- Job: the upright hinge post of a swing gate that guards the open side of a raised machine deck. The gate turns 90° and can be lifted off upward.
- Datum: the deck's surface, z = 0, on the hinge axis.
- Foot: a 20 mm steel plate on the deck, z = 0 to 20, with a 55.1 mm hole. Its underside must lie flat on the deck. A 2 mm washer lies on top of it.
- Gate: two 10 mm lugs with 55.5 mm holes, at z = 22 to 32 and 1,045 to 1,055. A hollow upright with 62 mm clear inside joins them.
- Load: a fitter hangs 1,000 N on the gate's free edge, 1,085 mm from the axis.
- Outdoors, in dust and rain.
- 60 a year.

The fitter's weight puts 1,000 × 1.085 = 1,085 N m into the post just above its foot. The lugs' holes call for a 55 mm bar, whose section modulus is 16,330 mm³, so the stress is 66 MPa. Mild steel S235 carries that and welds easily.

A plain sawn length of bright drawn round bar does the whole job. Hot-rolled bar may be up to 1 mm over size at this diameter, and would not enter the holes of foot and lugs. The lugs run on its surface with 0.5 mm of play, which is enough for a gate.

The bar is 1,057 mm long. It starts 8 mm up the foot's hole and is welded there from below, before the foot goes on the deck. The weld stays inside the hole, so the foot still lies flat and the top is clear for the washer. The bar's upper end stands at z = 1,065, 10 mm above the upper lug, so that lug bears over its full thickness.

The part in CadQuery (millimetres):

```python
"""Gate pivot. z = 0 is the bar's lower end, 8 above the deck's surface."""

import cadquery as cq

RAIL = 45
RAIL_POST = 1000
SMALL_PIN = 55
GATE_LUG_T = 10
PIVOT_WELD = 8  # the pivot ends so far up its hole, and is welded there from below
length = RAIL_POST + RAIL + 2 * GATE_LUG_T - PIVOT_WELD

result = cq.Workplane("XY").circle(SMALL_PIN / 2).extrude(length)
```
